- The sealing cover of a gate valve's wedge, bonded to an iron core. Sizes are from the pipe axis and the vertical stem axis, valve shut.
- Seats: epoxy-coated iron round a 50 mm bore, sloping 7° and closing downward, 15.25 mm from the stem axis at the pipe axis.
- Floor: coated, radius 24.85 mm, with flanks rising at 30°.
- Core: faces 12 mm from the stem axis at the pipe axis, sides at 30 mm, bottom radius 21.75 mm, top at 54 mm, and a 23 mm vertical through hole in a hump of 15.5 mm radius. An ear on each side, 5 mm thick and from 0.5 to 33.5 mm above the pipe axis, reaches 39 mm out and carries a guide shoe.
- A brass nut in the core's top and a plastic guide shoe on each side, whose foot starts 31.5 mm out, must be locked in.
- A 17.8 mm stem runs down into the hole, which must drain.
- Closing thrust: 5.9 kN at least. Tight at 16 bar from either side.
- Sandy water, 0 to 80 °C; 3,000 a year.

Thrust is scarce, so I don't press whole faces on the seats. Each face has a raised lip, 3.5 mm wide and 1.5 mm high, on a ring of 55 mm inside diameter. Its crest stands 0.75 mm into the coated seat, up to about 19% of the 4 to 6 mm of rubber beneath it. At the bottom two narrow ribs, 14 mm apart and bowed out round the hole, take over from the lips and are squeezed about 0.8 mm on the floor.

The hole's lining is 1.5 mm thick and leaves 20 mm for the stem. It opens between the ribs, so water and sand drop out.

The sides stand at 33.5 mm, which buries 2 mm of each shoe's foot. Rubber also runs into the shoes past the ears' ends, so they can't slide up or down. Outward nothing but the bond holds them until the wedge is in the body, whose channel stops them after 0.75 mm, so the shoes' feet must be primed too.

EPDM suits hot water. It is injected and vulcanised round the primed core. The mould grips only the nut and the shoes, so no support pin leaves a hole through to the iron.

The model, in CadQuery:

```python
"""Wedge rubber. It covers all the iron, and lines the stem's hollow, which is open at the bottom."""

from math import cos, radians, sin, tan
import cadquery as cq

DRAFT, FORGE_DRAFT, MOULD_DRAFT = 1.2, 3, 0.5
EDGE = 2
ROOT = 3
COAT = 0.25  # epoxy on the body's seats and floor, not drawn
BORE = 50
SEAT_X = 15.5
SEAT_SLOPE = 7
FLOOR_R, FLOOR_SLOPE = BORE / 2 + 0.1, 30
SQUEEZE, FLOOR_SQUEEZE = 0.75 - COAT, 0.9 - COAT  # drawn against bare iron, so less the coat
SEAT_RUBBER, SKIN, LINING, WEDGE_EDGE = 4, 2, 1.5, 1
SEAL_BORE, SEAL_W, SEAL_H, SEAL_FLANK = 55, 3.5, 1.5, 20  # the raised lip that seals on each seat
WEDGE_Y, CORE_Y, FACE_TOP, HEAD_X, WEDGE_TOP = 33.5, 30, 20, 16, 56
EAR_Y, EAR_W, EAR_Z, EAR_H = 39, 5, 17, 33
SHOE_Y, SHOE_W, SHOE_H, SHOE_DEEP, SHOE_END = 41.5, 9.2, 40, 10, 2  # 0.7 a side in the cast and coated channel
HOLLOW_D, HOLLOW_WALL = 20, 4
HUMP_R = HOLLOW_D / 2 + HOLLOW_WALL + 2 * LINING
RIB_GAP, RIB_BORE, RIB_H = 14, 25, 1.5  # between the two ribs that seal on the floor
NUT_X, NUT_Y, NUT_Z, NUT_T, NUT_D, NUT_H = 28, 37, 34, 10, 24, 24
SLOT_W, SLOT_MOUTH = NUT_Y + 2 * LINING, NUT_D + 2 * LINING
SLOT_H = NUT_T + 0.3  # the primed nut slides in by hand


def slope(angle):
    return tan(radians(angle))


def rounded(width, height, radius):
    """A rectangle with rounded corners."""
    return cq.Sketch().rect(width, height).vertices().fillet(radius).reset()


def trough(radius, y, top):
    """A section across the pipe: a round floor, sloping flanks and upright sides."""
    touch_x = radius * sin(radians(FLOOR_SLOPE))
    touch_y = -radius * cos(radians(FLOOR_SLOPE))
    knee = y * slope(FLOOR_SLOPE) - radius / cos(radians(FLOOR_SLOPE))
    return (
        cq.Sketch()
        .segment((touch_x, touch_y), (y, knee))
        .segment((y, knee), (y, top))
        .segment((y, top), (-y, top))
        .segment((-y, top), (-y, knee))
        .segment((-y, knee), (-touch_x, touch_y))
        .arc((-touch_x, touch_y), (0, -radius), (touch_x, touch_y))
        .assemble()
    )


def seat(z):
    return SEAT_X + z * slope(SEAT_SLOPE)


def nut_blank():
    """The T-shaped nut before it is bored; its foot keeps the forging's draft."""
    foot = (
        cq.Workplane("XY", origin=(0, 0, NUT_T))
        .placeSketch(rounded(NUT_X, NUT_Y, ROOT))
        .extrude(-NUT_T, taper=FORGE_DRAFT)
    )
    return foot.union(cq.Workplane("XY").circle(NUT_D / 2).extrude(NUT_H))


def wedge_outline(floor, side, top, draft):
    """The wedge as seen along the pipe, drafted both ways from its middle."""
    section = trough(floor, side, top).vertices("<X or >X").fillet(ROOT + 1).reset()
    return (
        cq.Workplane("YZ")
        .placeSketch(section)
        .extrude(BORE / 2, taper=draft)
        .mirror("YZ", union=True)
    )


def wedge_block(outline, sunk, skin, hump):
    """The wedge's faces, sunk under the lips' crests, and the hump round the stem's hollow."""
    right = [(seat(z) + SQUEEZE - sunk, z) for z in (-BORE, FACE_TOP)] + [(HEAD_X - skin, WEDGE_TOP - skin)]
    block = (
        cq.Workplane("XZ", origin=(0, BORE, 0))
        .polyline(right + [(-x, z) for x, z in reversed(right)])
        .close()
        .extrude(2 * BORE)
        .intersect(outline)
    )
    # the rims of both faces, but not the bend across them
    block = (
        block.edges()
        .filter(lambda e: abs(e.Center().x) > 9 and abs(e.Center().z - FACE_TOP) > 0.1)
        .fillet(WEDGE_EDGE)
    )
    post = (
        cq.Workplane("XY", origin=(0, 0, NUT_Z + SKIN - skin))
        .circle(hump)
        .extrude(-(NUT_Z + BORE))
        .rotate((0, 0, 0), (0, 0, 1), 90)
    )
    return block.union(post).intersect(outline)


def core_outside():
    outline = wedge_outline(FLOOR_R + FLOOR_SQUEEZE - SEAT_RUBBER, CORE_Y, WEDGE_TOP - SKIN, DRAFT)
    return (
        wedge_block(outline, SEAT_RUBBER, SKIN, HUMP_R - LINING)
        .edges()
        .filter(lambda e: abs(e.Center().x) > HUMP_R - HOLLOW_WALL and e.Center().z < -HUMP_R)
        .fillet(WEDGE_EDGE)
    )


def make_wedge_core():
    """Its ears carry the guide shoes; the nut lies on its T-slot's floor, so the closing thrust passes from metal to metal."""
    ears = cq.Workplane("XY", origin=(0, 0, EAR_Z)).box(EAR_W, 2 * EAR_Y, EAR_H)
    hollow = cq.Workplane("XY", origin=(0, 0, -BORE)).circle(HOLLOW_D / 2 + LINING).extrude(3 * BORE)
    slot_floor = cq.Workplane("XY", origin=(0, 0, NUT_Z))
    return (
        core_outside()
        .union(ears)
        .cut(hollow)
        .cut(slot_floor.box(BORE, SLOT_W, SLOT_H, centered=(True, True, False)))
        .cut(slot_floor.box(BORE, SLOT_MOUTH, NUT_H, centered=(True, True, False)))
    )


def make_shoe():
    """A cap on each ear, which slides in the body's channel; the rubber holds its foot, outward by its bond alone."""
    foot = SHOE_Y - SHOE_DEEP
    shoe = (
        cq.Workplane("XZ", origin=(0, -foot, 0))
        .placeSketch(rounded(SHOE_W, SHOE_H, EDGE))
        .extrude(SHOE_DEEP, taper=MOULD_DRAFT)
        .faces("<Y")
        .edges()
        .fillet(WEDGE_EDGE)
    )
    return shoe.cut(cq.Workplane("XZ").rect(EAR_W, SHOE_H - 2 * SHOE_END).extrude(EAR_Y))


def floor_relief():
    """Leaves two narrow ribs that seal on the floor; the stem's hollow drains between them."""
    drain = cq.Workplane("XY").circle(RIB_BORE / 2).extrude(-BORE).rotate((0, 0, 0), (0, 0, 1), 90)
    above = (
        cq.Workplane("YZ", origin=(-BORE, 0, 0))
        .placeSketch(trough(FLOOR_R + FLOOR_SQUEEZE - RIB_H, BORE, BORE))
        .extrude(2 * BORE)
    )
    return (
        cq.Workplane("XY", origin=(0, 0, -BORE))
        .box(RIB_GAP, 2 * SHOE_Y, BORE, centered=(True, True, False))
        .union(drain)
        .cut(above)
    )


def wedge_outside():
    """The rubber's outer form, drawn free: shut, its lips are squeezed on the seats and its ribs on the floor."""
    outline = wedge_outline(FLOOR_R + FLOOR_SQUEEZE, WEDGE_Y, WEDGE_TOP, MOULD_DRAFT)
    middle = (SEAL_BORE + SEAL_W) / 2
    crest = SEAL_W / 2
    root = crest + SEAT_RUBBER * slope(SEAL_FLANK)
    section = (
        cq.Sketch()
        .polygon(
            [
                (middle - root, -SEAT_RUBBER),
                (middle + root, -SEAT_RUBBER),
                (middle + crest, 0),
                (middle - crest, 0),
                (middle - root, -SEAT_RUBBER),
            ]
        )
        .vertices(">Y")
        .fillet(WEDGE_EDGE)
        .reset()
    )
    lip = (
        cq.Workplane("XZ")
        .placeSketch(section)
        .revolve(360, (0, 0, 0), (0, 1, 0))
        .rotate((0, 0, 0), (0, 1, 0), 90 + SEAT_SLOPE)
        .translate((SEAT_X + SQUEEZE, 0, 0))
    )
    # it runs into the shoes, over the ears' ends
    ears = cq.Workplane("XY", origin=(0, 0, EAR_Z)).box(EAR_W, 2 * EAR_Y, SHOE_H - SHOE_END)
    return (
        wedge_block(outline, SEAL_H, 0, HUMP_R)
        .union(lip)
        .union(lip.rotate((0, 0, 0), (0, 0, 1), 180))
        .intersect(outline)
        .cut(floor_relief())
        .union(ears)
    )


def wedge_insert():
    """Core, nut and shoes as they go into the rubber mould, which holds them by nut and shoes alone."""
    # the play under the hooks takes only flash, and counts as shut
    play = (
        cq.Workplane("XY", origin=(0, 0, NUT_Z + NUT_T))
        .placeSketch(rounded(NUT_X, NUT_Y, ROOT).rect(BORE, SLOT_MOUTH, mode="s"))
        .extrude(SLOT_H - NUT_T)
    )
    shoe = make_shoe().translate((0, 0, EAR_Z))
    return (
        make_wedge_core()
        .union(nut_blank().translate((0, 0, NUT_Z)))
        .union(play)
        .union(shoe)
        .union(shoe.rotate((0, 0, 0), (0, 0, 1), 180))
    )


hollow = cq.Workplane("XY", origin=(0, 0, NUT_Z)).circle(HOLLOW_D / 2).extrude(-(NUT_Z + BORE))

result = wedge_outside().cut(wedge_insert()).cut(hollow)
```
